Air in its body floats the rear of a dredging crawler. About 20 kg of ballast at its rear end puts it back on its belts.

Two upright brackets, 8 mm thick, carry the ballast. Their inner faces are 322 mm apart. Each has two 13.5 mm holes, 48 mm apart vertically, which can be reached only from outside. The ballast's centre of mass should lie 20 mm ahead of the holes and midway between them in height.

Room, from that centre: 100 mm forward to the travel motors, 60 mm up to the tow lug, 75 mm rearward, 80 mm down for ground clearance. It lives in water and sludge and gets knocked when the machine backs into walls. Thirty are needed a year, and cost matters more than looks.

Ballast should be cheap and dense, so this is mild steel bar, sawn to length. Lead would be smaller, but the room doesn't call for it.

A 90 mm square bar, 320 mm long, weighs 0.9 × 0.9 × 3.20 × 7.85 = 20.3 kg. It reaches 45 mm from its centre each way, inside the room on every side. A length of 322 mm would fill the whole gap between the brackets and leave nothing for the saw's tolerance, the paint or the brackets' welding, so the bar might not go in. It is therefore sawn 2 mm shorter, to 320 mm, give or take 0.5 mm, and the bolts draw the brackets in against its ends, about 1 mm each.

Each end has two M12 threads, 24 mm above and below the axis and 20 mm behind it, to match the brackets. They are 26 mm deep, more than two diameters. Bolts then go in from outside, and no nut has to be held. The bar is painted after drilling, since bare mild steel rusts in water.

The model, in CadQuery:

```python
"""Counterweight."""

import math
import cadquery as cq


def tan(a):
    return math.tan(math.radians(a))


PITCH = {3: 0.5, 5: 0.8, 6: 1, 8: 1.25, 10: 1.5, 12: 1.75, 16: 2}
WEIGHT = (320, 90)  # length, sawn to 0.5 either way and 2 short of the brackets' gap, and side
WEIGHT_BOLTS = [(20, -24), (20, 24)]


def tapped(d, depth, pitch=None):
    """A blind tapped hole, down from z = 0, with the drill's run-on and point."""
    pitch = pitch or PITCH[d]
    core, deep = round(d - pitch, 1 if d < 14 else 0) / 2, depth + 3 * pitch
    return (
        cq.Workplane("XZ")
        .polyline([(0, 0), (d / 2, 0), (d / 2, -depth), (core, -depth), (core, -deep), (0, -deep - core * tan(20))])
        .close()
        .revolve(360, (0, 0), (0, 1))
    )


WEIGHT_TAP = 26

weight = cq.Workplane("XY").box(WEIGHT[0], WEIGHT[1], WEIGHT[1])
hole = tapped(12, WEIGHT_TAP).val()
for s in (-1, 1):
    end = cq.Plane(origin=(s * WEIGHT[0] / 2, 0, 0), xDir=(0, 1, 0), normal=(s, 0, 0))
    holes = cq.Workplane(end).pushPoints(WEIGHT_BOLTS).eachpoint(lambda loc: hole.moved(loc), True)
    weight = weight.cut(holes)

result = weight
```
